Before a fuel pump is laser-marked, a ram presses it down into its nest. Design the piece that touches the pump. All positions are from the ram's axis.

- It bears on the end of the pump's outlet, a tube of 8 mm outside diameter on the axis, with up to 402 N.
- It hangs under a ram plate on four shoulder screws at the corners of a 30 mm square. Their M5 ends are 9.5 mm long.
- Urethane buffers round the screws, 12 mm in diameter, hold it 9.6 mm below the plate. They yield by a further 1.3 mm or so under full load.
- The pressing face must hang 39.6 mm below the plate.
- A slide plate stands 31 mm behind the axis.
- Pumps arrive wet with test oil.
- One goes in each machine, ten a year.

The hanging height and the buffers leave 30 mm for the block. Its plan is 46 mm square: the screws then sit 8 mm from the edges, the 12 mm buffers rest fully on the top, and 8 mm remains to the slide plate.

The underside is plain and flat. The outlet then needs no exact position, and nothing can grip it when the ram rises. If only a ring 1 mm wide bears, the contact pressure is 402 / 22 = 18 MPa, which 6061-T6 aluminium takes easily.

Four M5 threads, 11.5 mm deep, enter from above, so each 9.5 mm screw end seats on its shoulder before it reaches the bottom. The upright corners are cut by 2 mm. With so few and such simple faces, the block is milled from plate in two clampings, then anodised against the oil.

The part in CadQuery (millimetres):

```python
"""Clamp block. Bears on the end of the pump's outlet."""

import cadquery as cq

G18, G14 = 9.73, 13.16
THREAD_PITCH = {3: 0.5, 4: 0.7, 5: 0.8, 6: 1, 8: 1.25, G18: 0.907, 10: 1.25, 12: 1, G14: 1.337}
CORE = {3: 2.5, 4: 3.3, 5: 4.2, 6: 5, 8: 6.8, G18: 8.8, 10: 8.8, G14: 11.8}
BLOCK_W = 46
BLOCK_H = 30
BLOCK_CORNER = 2
SPRING_SQUARE = 30


def tapped(body, across, d, depth):
    """Blind threads, drilled three pitches deeper."""
    spots = body.faces(">Z").workplane(centerOption="CenterOfBoundBox").rarray(across, across, 2, 2)
    body = spots.hole(d, depth)
    spots = body.faces(">Z").workplane(centerOption="CenterOfBoundBox").rarray(across, across, 2, 2)
    return spots.hole(CORE[d], depth + 3 * THREAD_PITCH[d])


def sprung_block():
    block = (
        cq.Workplane("XY")
        .box(BLOCK_W, BLOCK_W, BLOCK_H, centered=(True, True, False))
        .edges("|Z")
        .chamfer(BLOCK_CORNER)
    )
    return tapped(block, SPRING_SQUARE, 5, 11.5)


clamp = sprung_block()

result = clamp
```
